The front half of a lobby robot's base and column needs a smooth skin that visitors see and sometimes kick. Distances are from the robot's upright axis, heights from the floor.

- A matching rear half meets it in the plane through the axis.
- Below: a round skirt, 250 mm in radius at its top edge, 124 mm up.
- Inside: a deck of 238 mm radius at 163 to 167 mm, and four mounting blocks on it with faces at 250.85 mm radius, 167 to 183 mm up.
- Leads reach 150 mm to each side at 750 mm.
- Above: the torso's edge at 653 mm, notched up to 678 mm over the hatch, its inner face 109 mm ahead of the axis. A frame tab 101 mm ahead has an M4 thread at 745 mm.
- A removable hatch, 200.6 mm wide, fills the front from 338.5 to 683.3 mm. Behind its foot a laser scanner, 70 mm across and 314 to 355 mm up, reaches 153 mm forward and looks out level at 346 mm.
- The base may reach 262 mm forward.
- Wiped daily. 60 a year, and the shape may change.

A skin 638 mm tall and 508 mm wide, wanted 60 times a year and likely to change, suits vacuum forming: one simple tool, easily recut. I use ABS, 3 mm thick, which takes knocks and paint.

As a half shell it is open to the rear and leaves its tool in that direction. The column's sides are slightly bowed to give draft. Its edge stops 0.4 mm short of the middle plane, so the seam with a like half is 0.8 mm.

The base is 254 mm in radius. Its inner face, at 251 mm, laps the skirt's top edge by 4 mm with 1 mm of air, and leaves 0.15 mm for adhesive at the blocks. The column runs up to 758 mm, so its cut edge hides behind the torso, and one 4.5 mm hole at 745 mm meets the tab out of sight. The hatch's window is routed after forming, with 0.7 mm all round.

CAD program (CadQuery, mm):

```python
"""Front cover."""

import math
import cadquery as cq

LOWER_ROWS = (  # base and column, in one flowing surface
    (95, 254, 254, 254, 2, 0, 0), (125, 254, 254, 254, 2, 0, 0), (155, 254, 254, 254, 2, 0, 0), (185, 254, 254, 254, 2, 0, 0), (210, 254, 254, 254, 2, 0, 0), (260, 250, 251, 250, 2, 26, 0),
    (304, 244, 246, 245, 2, 52, 0), (326, 237, 240, 240, 2, 60, 0), (338, 212, 214, 218, 2.1, 53, 4), (355, 182, 180, 185, 2.3, 39, 14), (390, 165, 141, 146, 2.8, 22, 14),
    (445, 161, 110, 117, 3.4, 6, 3), (520, 161, 104, 110, 3.6, 0, 0), (590, 161, 104, 110, 3.6, 0, 0), (660, 161, 104, 110, 3.6, 0, 0), (720, 161, 104, 110, 3.6, 0, 0), (780, 161, 104, 110, 3.6, 0, 0))
SWELL_HALF = 80  # the hatch's foot swells round the scanner within this half width, and eases back beside it
SHOULDER_LEVEL, SHOULDER_EASE = 0.5, 0.3  # the base's shoulder climbs from the front to this share of the dip above its rows
SEAM = 0.4  # from the middle plane to the rim of a half shell
GAP = 0.7  # round a panel in its opening
FAR = 400  # beyond every skin
CLEAR = {3: 3.4, 4: 4.5, 5: 5.5, 6: 6.6}  # clearance holes
SCAN_Z = 346
COVER_WALL, COVER_Z = 3, (120, 758)
COVER_SCREW_Z = 745  # under the torso
HATCH_HALF, HATCH_TOP, HATCH_CORNER = 101, 684, 11  # the top lies just behind the torso's edge, so that the hatch tilts out under it
SLOT_H = 11
SILL_T = 2
HATCH_FOOT = SCAN_Z - SLOT_H / 2 - SILL_T - GAP


def polar(r, angle):
    return r * math.cos(math.radians(angle)), r * math.sin(math.radians(angle))


def smoothed(rows, step):
    """Sections at about even steps on the cubic spline that the rows control."""
    rows = [[2 * a - b for a, b in zip(rows[0], rows[1])], *rows, [2 * a - b for a, b in zip(rows[-1], rows[-2])]]
    sections = []
    for four in zip(rows, rows[1:], rows[2:], rows[3:]):
        count = max(3, round(math.dist(four[1], four[2]) / step))
        for t in (k / count for k in range(count)):
            weights = ((1 - t) ** 3, 3 * t**3 - 6 * t**2 + 4, -3 * t**3 + 3 * t**2 + 3 * t + 1, t**3)
            sections.append([sum(w * v for w, v in zip(weights, column)) / 6 for column in zip(*four)])
    return sections + [rows[-2]]


def oval(fullness, angles, crown=0.25):
    """Points round a unit section: fullness 2 is an ellipse, 6 nearly square; crown bows its sides, which gives a formed half its draft."""
    for c, s in (polar(1, angle) for angle in angles):
        n, r = fullness, 1
        for _ in range(8):
            r /= (abs(r * c) ** n + (1 - crown) * abs(r * s) ** n + crown * (r * s) ** 2) ** (1 / n)
        yield r * c, r * s


def lofted(rings, inset, tolerance):
    """A smooth solid through rings of points, each point sunk by inset square to the surface; the ends stay flat."""
    last, sunk = len(rings) - 1, []
    for i, ring in enumerate(rings):
        before, after = rings[max(i - 1, 0)], rings[min(i + 1, last)]
        round_ways = [(ring[(k + 1) % len(ring)] - p).normalized() + (p - ring[k - 1]).normalized() for k, p in enumerate(ring)]
        moves = [way.cross(b - a).normalized() * -inset for way, a, b in zip(round_ways, before, after)]
        if i in (0, last):
            axis = (ring[len(ring) // 4] - ring[0]).cross(ring[len(ring) // 2] - ring[0]).normalized()
            mean = sum(move.dot(axis) for move in moves) / len(moves)
            moves = [move + axis * (mean - move.dot(axis)) for move in moves]
        sunk.append([p + move for p, move in zip(ring, moves)])
    side = cq.Face.makeSplineApprox([ring + ring[:1] for ring in sunk], tol=tolerance, minDeg=3)
    ends = [cq.Face.makeFromWires(cq.Wire.assembleEdges([edge])) for edge in side.Edges() if edge.IsClosed()]
    return cq.Solid.makeSolid(cq.Shell.makeShell([side, *ends]))


def upright_rings(rows, step, angles):
    def climb(v):  # level behind the seam, so that the rear cover leaves its tool
        return SHOULDER_LEVEL - (1 + SHOULDER_LEVEL) * (math.hypot(min(v, 0), SHOULDER_EASE) - SHOULDER_EASE) / (math.hypot(1, SHOULDER_EASE) - SHOULDER_EASE)

    def bow(x, v):
        out = abs(x / SWELL_HALF) ** 3
        return (1 - out) * math.exp(-out / 2) * min(v, 0) ** 2

    def section(z, half, front, back, n, dip=0, swell=0):
        return [cq.Vector(half * u, (back if v > 0 else front) * v - swell * bow(half * u, v), z + dip * climb(v)) for u, v in oval(n, angles)]

    return [section(*row) for row in smoothed(rows, step)]


def skin(rows, inset=0):
    return cq.Workplane(obj=lofted(upright_rings(rows, 12, range(0, 360, 5)), inset, 0.04))


def front_half_shell(rows, wall, zs):
    """The front (-Y) half of a formed skin."""
    half = (
        cq.Workplane("XY")
        .box(2 * FAR, FAR - SEAM, zs[1] - zs[0], centered=(True, False, False))
        .translate((0, -FAR, zs[0]))
    )
    return skin(rows).intersect(half).cut(skin(rows, wall))


hatch_opening = (
    cq.Workplane("XZ", origin=(0, 0, (HATCH_FOOT + HATCH_TOP) / 2))
    .rect(2 * HATCH_HALF, HATCH_TOP - HATCH_FOOT)
    .extrude(FAR)
    .edges("|Y")
    .fillet(HATCH_CORNER)
)
screw_hole = cq.Workplane("XZ", origin=(0, 0, COVER_SCREW_Z)).circle(CLEAR[4] / 2).extrude(FAR)

cover = front_half_shell(LOWER_ROWS, COVER_WALL, COVER_Z).cut(hatch_opening).cut(screw_hole)

result = cover
```
